In a 325 mm wide module, the conveyor's rear rail travels for boards 48 to 610 wide. Indoors, 600 a year. y runs rearward from its board-side face, heights from the bed's table, x from the middle. At height 50 it rides on two 16 mm rods, x ±135.5, and a screw, x 100.5, drives it with 350 N by an M18 x 1.5 nut, flange 6 thick. The front rail comes to y -48, the end plate to 36. A belt, y -0.2 to -3.2, 2 thick, carries boards at 160 round an idler (M6 stud, x -148.5, height 148) and a pulley (x 130.5, height 130) with a 14 neck between wider tread and collar. A lifting table, 151 wide and up to 99 high, passes under. On it a bar, 176 wide, y -3.6 to -6.6, needs guiding; it presses boards to 164.6 with 245 N.

The rail must not cock on its rods, so its foot fills the room that the travel leaves: 48 forward and 36 - 6 = 30 back of its face. That gives bores 78 long. The one beside the screw guides, at 16.05; the far one is 16.3 and only carries, so rods that aren't quite parallel can't jam it. The play lets the far end stray by 0.05 / 78 x 291 = 0.19 mm. I make it from a 6063-T6 extrusion, sawn to 311 and milled. An arch 167 wide lets the lifting table through, with 8 mm on each side. Grooves 5 deep in the arch's flanks guide the bar, with 0.1 mm of play on each face. Above, a ledge backs the belt, and a 2.4 mm lip holds the board down. The pulley's neck enters by a 14 mm slot from the rail's end. Both ends are flared by 2 mm for incoming boards.

The model, in build123d:

```python
"""Narrow moving rail."""

from build123d import *

UP = (0, 0, 1)
FRONT = (0, -1, 0)
BACK = (0, 1, 0)
RIGHT = (1, 0, 0)
SIDES = (-1, 1)
CUT = Mode.SUBTRACT
NARROW = 325
MODULE_GAP = 5
FRAME_INSET = 4.5
TABLE_Z = 740
BOARD_Z = 900
LANE_RANGE = (48, 610)
BELT_Z = BOARD_Z - TABLE_Z
BELT_T = 2
BELT_Y = (0.2, 3.2)
PULLEY_D, IDLER_D = 56, 20  # the large pulleys keep their shaft clear of parts that hang 25 under the board
BELT_OVERHANG, LEDGE_SETBACK = 5, 16  # the belts reach past the rails toward the next module's; their ledges end short of the wheels
PULLEY_Z, IDLER_Z = (BELT_Z - BELT_T - d / 2 for d in (PULLEY_D, IDLER_D))
RAIL_T = 12
RAIL_TOP = 167
LIP_Z = 164.6
LIP_W = 5
ROD_D = 16
ROD_Z = 50
BACKUP_T = 3


def skin_half(size):
    return (size - MODULE_GAP) / 2


def frame_half(size):
    return skin_half(size) - FRAME_INSET


def both(half, middle=0):
    return middle - half, middle + half


def facing(point, way):
    return Plane(point, z_dir=way).location


def outline(*corners):
    """A closed sketch through (u, v) or (u, v, corner radius)."""
    with BuildSketch(mode=Mode.PRIVATE) as sketch:
        Polygon(*[c[:2] for c in corners], align=None)
        for u, v, radius in (c for c in corners if len(c) > 2 and c[2]):
            fillet(sketch.vertices().sort_by_distance((u, v, 0))[0], radius)
    return sketch.sketch


def rect(us, vs, radius=0):
    return outline((us[0], vs[0], radius), (us[1], vs[0], radius), (us[1], vs[1], radius), (us[0], vs[1], radius))


def disc(centre, d):
    with BuildSketch(mode=Mode.PRIVATE) as sketch:
        with Locations(centre):
            Circle(d / 2)
    return sketch.sketch


def prism(axis, span, *sketches, mode=Mode.ADD):
    """Extrudes sketches over a span of an axis. Their (u, v) are (y, z) for X, (x, z) for Y and (x, y) for Z."""
    plane, way = {"X": (Plane.YZ, RIGHT), "Y": (Plane.XZ, BACK), "Z": (Plane.XY, UP)}[axis]
    start = Pos(Vector(way) * min(span)) * plane.location
    extrude([start * face for sketch in sketches for face in sketch.faces()], abs(span[1] - span[0]), dir=way, mode=mode)


def block(xs, ys, zs, mode=Mode.ADD):
    with Locations((min(xs), min(ys), min(zs))):
        Box(*(abs(b - a) for a, b in (xs, ys, zs)), align=Align.MIN, mode=mode)


def rod(starts, way, d, length, mode=Mode.ADD):
    with Locations(*[facing(start, way) for start in starts]):
        Cylinder(d / 2, length, align=(Align.CENTER, Align.CENTER, Align.MIN), mode=mode)


def drill(starts, way, d, depth):
    rod(starts, way, d, depth, CUT)


BACKUP_Y = (BELT_Y[1] + 0.4, LANE_RANGE[1])
CLAMP_BAR_Y, BAR_GROOVE_DEPTH, BAR_PLAY = (-BACKUP_Y[0] - BACKUP_T, -BACKUP_Y[0]), 5, 0.1
FLARE, FLARE_Z = (12, 2), BELT_Z - 1  # the lane widens by so much at each end of a rail
GUIDE_BORES = (ROD_D + 0.3, ROD_D + 0.05)  # the one beside the lead screw guides; the far one only carries
PULLEY_NECK = 14
NUT_THREAD = 18
BOSS_L = 30
NUT_TAPPED = 24


def pulley_x(size, d=PULLEY_D):
    return frame_half(size) + BELT_OVERHANG - BELT_T - d / 2


def idler_x(size):
    return -pulley_x(size, IDLER_D)


def lead_x(size):
    return frame_half(size) - 55


def rod_places(size):
    return [(side * (frame_half(size) - 20), ROD_Z) for side in SIDES]


def rail_face(way):
    """Up a rail's inner face, which is y = 0 and looks along way: the belt's ledge and the lip over the board's edge."""
    ledge = BELT_Y[1] - 0.2
    return [(way * y, z) for y, z in ((0, BELT_Z - 6), (ledge, BELT_Z - 6), (ledge, BELT_Z - BELT_T), (0, BELT_Z - BELT_T), (0, LIP_Z), (LIP_W, LIP_Z), (LIP_W, RAIL_TOP), (-RAIL_T, RAIL_TOP))]


def ledge_ends(size):
    """What is cut from each end of the belt's ledge."""
    return (-frame_half(size) - 5, idler_x(size) + LEDGE_SETBACK), (frame_half(size) + 5, pulley_x(size) - LEDGE_SETBACK)


def pulley_fork(size):
    return disc((pulley_x(size), PULLEY_Z), PULLEY_NECK) + rect((pulley_x(size), frame_half(size) + 5), both(PULLEY_NECK / 2, PULLEY_Z))


def pulley_seats(size, way):
    for xs in ledge_ends(size):
        block(xs, (0, 5 * way), (BELT_Z - 6, BELT_Z), CUT)
    prism("Y", (0, -RAIL_T * way), pulley_fork(size), disc((idler_x(size), IDLER_Z), 6), mode=CUT)


def flare_lines(size, way):
    """From each end of a rail, through its face and its lip."""
    run, rise = FLARE
    return [[(side * (frame_half(size) - (k + 1) * run), way * k * rise) for k in (-1, 3)] for side in SIDES]


def flares(size, way):
    prism("Z", (FLARE_Z, RAIL_TOP), *[outline(start, end, (start[0], end[1])) for start, end in flare_lines(size, way)], mode=CUT)


def moving_rail_section():
    """Its foot meets the fixed rail at the least width."""
    (low, top), toe = both(18, ROD_Z), -LANE_RANGE[0]
    return outline(*[(BOSS_L, low, 1), (toe, low, 1), (toe, top, 1), (0, top, 4), *rail_face(-1), (RAIL_T, top, 4), (BOSS_L, top, 1)][::-1])


def arch_half(size):
    return lead_x(size) - 17


def rail_arch(size):
    return rect(both(arch_half(size)), (0, 130), 11)


size = NARROW

with BuildPart() as part:
    prism("X", both(frame_half(size)), moving_rail_section())
    pulley_seats(size, -1)
    flares(size, -1)
    block(both(arch_half(size) + BAR_GROOVE_DEPTH), (CLAMP_BAR_Y[0] - BAR_PLAY, CLAMP_BAR_Y[1] + BAR_PLAY), both(30, ROD_Z), CUT)
    prism("Y", (-LANE_RANGE[0], BOSS_L), rail_arch(size), disc((lead_x(size), ROD_Z), NUT_THREAD - 1.5), *map(disc, rod_places(size), GUIDE_BORES), mode=CUT)
    drill([(lead_x(size), BOSS_L, ROD_Z)], FRONT, NUT_THREAD, NUT_TAPPED)

result = part.part
```
